The crawler's upper shell shields neck, carrier and lift from knocks, and crews lift all 6 kg by it. 60 a year, in sewer water.

Datum: x aft, y from the middle, z above the floor, lift folded.
- It rests on the neck's crown (z 92.3, x -129.5 to -65, 14 wide) and on two arms (top z 69.5, x -48 to -38).
- The neck's flanks slope from y 21.8, z 74.5 to the crown; behind x -107.5 they are cut off at y ±16.9.
- The carrier's sides, at y ±16.9, have M2.5 threads at x -101 and -89, z 71.3. Through them two outside bars, 48 mm long, clamp the shell; they need flat floors at y ±25.5.
- The turning head starts at x -155.
- Lift links pass outside y 35.5.
- A fixed tower stands at x 28 to 104, ±11 wide, top z 87.5, with a cross beam at x 51 to 73, ±34 wide, top z 79.
- Guide links run beside the tower, x -12 to 112; with their pins they reach y ±19.1 and z 88.
- The fixed lid lies beneath, top z 59 out to y ±34, with panels at z 63 out to y ±23.5.
- Nothing above z 115.

At 60 a year a shell mould doesn't pay, so I mill the body from one aluminium block, then polish it. It runs from x -153 to 123, 2 mm behind the head, and its ridge peaks at z 102.

- Broad chamfers run from the flanks to a narrow top, and let it slide under offset joints.
- Inside, stepped pockets follow the neck's sloping flanks, the tower and its guide links. All open downward, so they are cut from one side, with 4.2 mm corners. Walls come down to about 2 mm at the steps.
- It is 62 mm wide in front and 66 mm behind, which leaves 2.5 mm to the links.
- The lower edge rises from z 61 to 81 ahead of the cross beam and clears it by 2 mm.
- Notches sit on the carrier's arms, and the roof on the crown's front 11.5 mm; behind that it stands 4.2 mm clear.
- At the bars' middle, 8.5 mm of solid wall stands between bar and carrier, so the screws clamp metal. Lifting 6 kg above the bars puts 15 N on each of four screws. Lifting at the tail pries the shell against the crown's front edge: 60 × 252 / 34.5 / 4 = 110 N on each.

The part in CadQuery (millimetres):

```python
"""Upper body."""

import math
import cadquery as cq

SIDES = -1, 1
CLEAR = {1.6: 1.8, 2: 2.2, 2.5: 2.8, 3: 3.4}
CUTTER_R = 4.2  # inside corners of deep pockets
LIFT_X = 62
LIFT_L = 105
LIFT_DROOP = 2
EYE_X = LIFT_X - LIFT_L * math.cos(math.radians(LIFT_DROOP))
BODY_FRONT, BODY_HALF, BODY_SLOPE = -153, 31, (24, 35)  # the chamfers run in 24 as they rise 35
BODY_CREASE = [(BODY_FRONT, 68), (14, 78)]  # x, z
BODY_RIDGE = [(BODY_FRONT, 83), (-134, 98), (-70, 102), (-25, 100.5), (14, 95)]
TAIL_STEP, TAIL_LEAN = (-13, 82), 10  # x, z of the tail's front face, which leans back
TAIL_ROWS, TAIL_SLOPE = [(-20, 33, 13, 95), (103, 33, 13, 95), (123, 14, 5, 88)], 0.45  # x, half width, half width of the top, top
SKIRT = [(-66, 64), (-60, 61), (34, 61), (47, 81)]  # lower edge: x, z
BODY_ROOF = 92.3  # rests on the front of the neck's crown
BODY_POCKETS = [  # from x, to x, half width, top
    (-160, -120, 19, 81), (-134, -103.3, 22.7, 77), (-134, -103.3, 20.5, 81), (-134, 0, 17, 86), (-134, -100, 13.5, 88.3), (-134, 96, 12.5, BODY_ROOF), (-118, -22, 9, 96.5),
    (-84, 0, 22.7, 80), (-66, 0, 27.5, 75), (-17, 108, 19.5, 88.3), (-9.5, 102, 30.5, 84), (90, 112, 19.5, 84)]
BAR_X, BAR_L, BAR_Y, BAR_Z, BAR_NOTCH_R = -95, 48, 25.5, 71.3, 2.2
BAR_SCREWS_DX = 6
CARRIER_HALF = 16.9
ARM_W = 10
ARM_BOTTOM = 59.5


def across(x, points):
    """An outline square to the crawler at x, drawn in y and z."""
    return cq.Wire.makePolygon([cq.Vector(x, y, z) for y, z in points], close=True)


def pocket(x0, x1, half, r, z, top):
    """A block with rounded upright edges about the middle line."""
    return (
        cq.Workplane("XY", origin=((x0 + x1) / 2, 0, z))
        .box(x1 - x0, 2 * half, top - z, centered=(True, True, False))
        .edges("|Z")
        .fillet(r)
    )


def mirrored(points):
    return [*points, *[(-y, z) for y, z in reversed(points)]]


def body_skin():
    low = SKIRT[1][1]
    spine_rows = [
        across(x, mirrored([(BODY_HALF, low), (BODY_HALF, crease), (BODY_HALF - BODY_SLOPE[0], crease + BODY_SLOPE[1])]))
        for x, crease in BODY_CREASE
    ]
    ridge = (
        cq.Workplane("XZ")
        .polyline([(BODY_RIDGE[-1][0], low), *reversed(BODY_RIDGE), (BODY_FRONT, low)])
        .close()
        .extrude(2 * BODY_HALF, both=True)
    )
    spine = cq.Workplane(obj=cq.Solid.makeLoft(spine_rows, True)).intersect(ridge)

    tail_rows = [
        across(x, mirrored([(half, low), (half, top - TAIL_SLOPE * (half - flat)), (flat, top)]))
        for x, half, flat, top in TAIL_ROWS
    ]
    lean = math.radians(TAIL_LEAN)
    behind_step = (
        cq.Workplane(cq.Plane((TAIL_STEP[0], 0, TAIL_STEP[1]), (0, 1, 0), (math.cos(lean), 0, -math.sin(lean))))
        .rect(200, 200)
        .extrude(200)
    )
    tail = cq.Workplane(obj=cq.Solid.makeLoft(tail_rows, True)).intersect(behind_step)
    return tail.union(spine)


def make_upper_body():
    low, end = SKIRT[1][1] - 1, TAIL_ROWS[-1][0] + 1
    skirt = (
        cq.Workplane("XZ")
        .polyline([(BODY_FRONT - 1, SKIRT[0][1]), *SKIRT, (end, SKIRT[-1][1]), (end, low), (BODY_FRONT - 1, low)])
        .close()
        .extrude(2 * BODY_HALF, both=True)
    )
    # notch that rests on the carrier's arms
    notch = cq.Workplane("XY", origin=(EYE_X, 0, ARM_BOTTOM + ARM_W / 2)).box(ARM_W + 1, 4 * BODY_HALF, ARM_W)
    body = body_skin().cut(skirt).cut(notch)

    for x0, x1, half, top in BODY_POCKETS:
        body = body.cut(pocket(x0, x1, half, CUTTER_R, low, top))

    for s in SIDES:
        # recesses for the side bars
        recess = pocket(BAR_X - BAR_L / 2 - BAR_NOTCH_R, BAR_X + BAR_L / 2 + BAR_NOTCH_R, 5, BAR_NOTCH_R, low, low + 40)
        body = body.cut(recess.translate((0, s * (BAR_Y + 5), 0)))
        holes = (
            cq.Workplane("XZ", origin=(BAR_X, s * CARRIER_HALF, BAR_Z))
            .rarray(2 * BAR_SCREWS_DX, 1, 2, 1)
            .circle(CLEAR[2.5] / 2)
            .extrude(-s * (BAR_Y - CARRIER_HALF))
        )
        body = body.cut(holes)
    return body


result = make_upper_body()
```
